Crews disarm a drone's motor by pulling a plug from the top of the wing stub, and the socket for it needs a holder in the skin there. The socket's body is 10 x 21 mm and 21 mm long, stands upright and meets the plug at the datum plane. The skin is 1.2 mm thick, with its inner face about 5 mm above the datum at the socket's centre; it falls about 1 in 7 toward the rear and more gently outward, and rain runs along it. The plug's body has the same 10 x 21 mm outline and enters from above. A hand may pull or push with 60 N, many times a day. One is fitted in each aircraft, and 150 are built a year.

Pulling is the frequent load, so the flange goes under the skin, where a pull presses it against the skin. Only pushing loads the flange's glue: 60 N over about 400 mm² is 0.15 MPa.

The flange is 34 by 22 mm. Its upper face copies the sloping skin, while the neck through it stands upright. This combination, needed 150 times a year, suits powder printing in PA12.

The neck has walls of 1.6 mm round the socket and 1.4 mm round the plug, and rises 10 mm above the datum. That puts its rim about 2 to 6 mm above the skin all round, so water running along the wing passes by and does not enter the contacts.

Inside, the lower part fits the socket with 0.2 mm for glue and grips its top 12 mm. Above the datum the opening is 0.4 mm wider, so the plug slides in freely.

The model, in FreeCAD:

```python
"""Enable holder. Its flange is glued under the skin, and its neck stands through it, above the water that runs there.

Drawn in the aircraft's coordinates: x toward the left wing, y aft, z up. The datum plane, where plug and socket meet,
is z = 19, and the socket's centre lies at x = -85, y = 510, in the right wing stub.
"""

import FreeCAD as App
import Part
from FreeCAD import Vector

STUB = [
    (20, 150, 679, 50, 28), (48, 160, 679, 48, 26), (65, 188, 679, 45, 24), (80, 229, 679, 40, 22), (96, 266, 679, 35, 19),
    (120, 295, 679, 30, 17), (150, 313, 679, 27, 16.5), (186, 325, 679, 26, 16.5)]
EDGE = 0.5  # half the room between the skins at the trailing edge
BOND = 0.1  # glue gap between the flange and the skin
XT90 = (10, 21, 10)
ENABLE_AT = (-85, 510, 19)
ENABLE_NECK = 29
HOLDER_WALL = 1.6


def between(rows, at):
    """The row at a station, on curves through the given rows that never overshoot them."""
    rates = [[(v - u) / (b[0] - a[0]) for u, v in zip(a, b)] for a, b in zip(rows, rows[1:])]
    slopes = [rates[0], *([2 * p * q / (p + q) if p * q > 0 else 0 for p, q in zip(a, b)] for a, b in zip(rates, rates[1:])), rates[-1]]
    k = max(i for i, row in enumerate(rows[:-1]) if row[0] <= at)
    h = rows[k + 1][0] - rows[k][0]
    t = (at - rows[k][0]) / h
    return [(1 + 2 * t) * (1 - t) ** 2 * a + t * (1 - t) ** 2 * h * p + t * t * (3 - 2 * t) * b + t * t * (t - 1) * h * q
            for a, b, p, q in zip(rows[k], rows[k + 1], slopes[k], slopes[k + 1])]


def steps(start, end, count):
    return [start + (end - start) * k / count for k in range(count + 1)]


def wing_point(rows, x, t):
    """A point of the wing's upper side at t squared of the chord: NACA four-digit thickness, with the tail reflexed."""
    _, nose, tail, up, _ = between(rows, x)
    s = t * t
    thickness = 2.969 * t - 1.26 * s - 3.516 * s ** 2 + 2.843 * s ** 3 - 1.036 * s ** 4
    high = up * (1.04 - 0.53 * s * s)
    return Vector(x, nose + s * (tail - nose), thickness * high + EDGE * s ** 3)


def lifted(rows, x, t, lift):
    """The point moved off its surface by lift, staying in its section's plane."""
    along = wing_point(rows, x + 0.1, t) - wing_point(rows, x - 0.1, t)
    normal = along.cross(wing_point(rows, x, t + 0.001) - wing_point(rows, x, t - 0.001))
    normal.normalize()
    flat = Vector(0, normal.y, normal.z)
    return wing_point(rows, x, t) + flat * (lift / flat.Length ** 2)


def spline(points):
    curve = Part.BSplineCurve()
    curve.interpolate(Points=points, Parameters=[float(k) for k in range(len(points))])
    return curve.toShape()


def wing_curve(rows, x, lift):
    """The upper side of a wing section, from the leading edge."""
    points = [lifted(rows, x, t, lift) for t in steps(0, 1, 16)]
    return [Vector(x, points[0].y, 0), *points[1:]]


def wing_section(rows, x, lift):
    """A section from its upper curve and the parting plane."""
    points = wing_curve(rows, x, lift)
    first, last = points[0], points[-1]
    base = Part.makePolygon([last, Vector(x, last.y, 0), first])
    return Part.Wire([spline(points), *base.Edges])


def wing_body(rows, start, end, lift, count=6):
    """The upper half of the wing stub between two stations, lift outside the skin's inner face."""
    return Part.makeLoft([wing_section(rows, x, lift) for x in steps(start, end, count)], True, False)


def centred_box(length, width, height, x, y, z):
    """A box centred on x and y, standing on z."""
    return Part.makeBox(length, width, height, Vector(x - length / 2, y - width / 2, z))


def right_hand(left):
    return left.mirror(Vector(0, 0, 0), Vector(1, 0, 0))


x, y, z = ENABLE_AT
flange = centred_box(22, 34, 40 - (z - 1), -x, y, z - 1)
flange = flange.common(wing_body(STUB, -x - 12, -x + 12, -BOND))

neck = centred_box(XT90[0] + 0.2 + 2 * HOLDER_WALL, XT90[1] + 0.2 + 2 * HOLDER_WALL, ENABLE_NECK - z + 12, -x, y, z - 12)
upright = [e for e in neck.Edges if e.BoundBox.ZLength > 1]
neck = neck.makeFillet(1.7, upright)

holder = flange.fuse(neck).removeSplitter()
holder = holder.cut(centred_box(XT90[0] + 0.2, XT90[1] + 0.2, 30, -x, y, z - 15))
holder = holder.cut(centred_box(XT90[0] + 0.6, XT90[1] + 0.6, 15, -x, y, z))

result = right_hand(holder.removeSplitter())
Part.show(result)
```
